- Small gear of a compound pair that spins freely on a fixed 2.5 mm steel axle in a greased gearbox.
- It carries a steel gear with a 4.5 mm bore, 2.4 mm wide, at its rear end (z = 0), and must turn with it.
- It drives a gear of module 0.5, 20°, profile shift -0.3: 26 teeth at 9.5 mm centres, or in the last stage 36 teeth at 12 mm. One design serves both.
- The driven gears lie between z = 3.15 and 7.15.
- End stops leave 7.6 mm for a pair alone on its axle, and 14.9 mm where two pairs share one.
- Worst tooth force 48 N over 4 mm of width, at a stall; up to 4,600 rpm in the first stage.
- Play must stay small, since it adds to the backlash. 12,000 a year.

Both centre distances give the same answer: 38 less 26, or 48 less 36, leaves 12 teeth. A plain 12-tooth gear would be undercut. A shift of +0.3 avoids that and cancels the mating gears' -0.3, so the centres stay standard.

The bore is also the bearing, so the part is phosphor bronze, which runs well on a steel axle. At 48 N the teeth see about 48 / (4 x 0.5 x 0.3) = 80 N/mm².

The blank is turned with a 4.55 mm spigot, 2.4 mm long, and hobbed. The steel gear presses on with 0.05 mm of interference and stops against the ends of the teeth, whose root circle is 5.05 mm. Pressing squeezes the bore, so it is reamed to 2.53 mm afterwards, which leaves 0.03 mm of play. At 7.2 mm overall, a pair alone keeps 0.2 mm to each stop, and two on one axle share 0.5 mm.

The model, in build123d:

```python
"""Cluster pinion. Bronze, since its bore is the cluster's bearing; the cluster wheel is pressed on its spigot, up to the ends of the teeth."""

import math
from build123d import *

SIGNS = (-1, 1)
MODULE, PRESSURE_ANGLE, SHIFT, BACKLASH = 0.5, 20, 0.3, 0.02  # the backlash is taken off each tooth's thickness
PINION_TEETH = 12
CLUSTER_L = 7.2
CLUSTER_BORE = 2.53
WHEEL_T = 2.4
SPIGOT_D = 4.55


def polar(r, angle):
    return r * math.cos(math.radians(angle)), r * math.sin(math.radians(angle))


def turned(points):
    """A solid of revolution about z from its (radius, height) outline."""
    with BuildPart() as part:
        with BuildSketch(Plane.XZ):
            Polygon(*points, align=None)
        revolve(axis=Axis.Z)
    return part.part


def bore(d, length, chamfer):
    """A hole from z = 0 up, with a lead-in at both ends."""
    r = d / 2
    return turned([(0, 0), (r + chamfer, 0), (r, chamfer), (r, length - chamfer), (r + chamfer, length), (0, length)])


def tip_diameter(teeth, shift):
    return MODULE * (teeth + 2 + 2 * shift)


def gear_outline(teeth, shift):
    """Involute spur teeth, one of them on +x."""
    alpha = math.radians(PRESSURE_ANGLE)
    pitch_r, tip = MODULE * teeth / 2, tip_diameter(teeth, shift) / 2
    base, root = pitch_r * math.cos(alpha), tip - 2.25 * MODULE
    thickness = MODULE * (math.pi / 2 + 2 * shift * math.tan(alpha)) - BACKLASH

    def half(r):
        roll = math.acos(min(base / r, 1))
        return math.degrees(thickness / (2 * pitch_r) + math.tan(alpha) - alpha - math.tan(roll) + roll)

    low = max(base, root + 0.5 * MODULE)
    flank, foot = [low, (low + tip) / 2, tip], half(low) + math.degrees(0.3 * MODULE / root)
    with BuildSketch() as tooth:
        with BuildLine():
            for side in SIGNS:
                Line(polar(root - 0.05, side * foot), polar(low, side * half(low)))
                ThreePointArc(*(polar(r, side * half(r)) for r in flank))
            ThreePointArc(polar(tip, -half(tip)), (tip, 0), polar(tip, half(tip)))
            Line(polar(root - 0.05, -foot), polar(root - 0.05, foot))
        make_face()
    with BuildSketch() as outline:
        Circle(root)
        with PolarLocations(0, teeth):
            add(tooth.sketch)
    return outline.sketch


r = SPIGOT_D / 2
with BuildPart() as pinion:
    extrude(Pos(0, 0, WHEEL_T) * gear_outline(PINION_TEETH, SHIFT), amount=CLUSTER_L - WHEEL_T)
    add(turned([(0, 0), (r - 0.2, 0), (r, 0.2), (r, WHEEL_T), (0, WHEEL_T)]))
    add(bore(CLUSTER_BORE, CLUSTER_L, 0.2), mode=Mode.SUBTRACT)

result = pinion.part
```
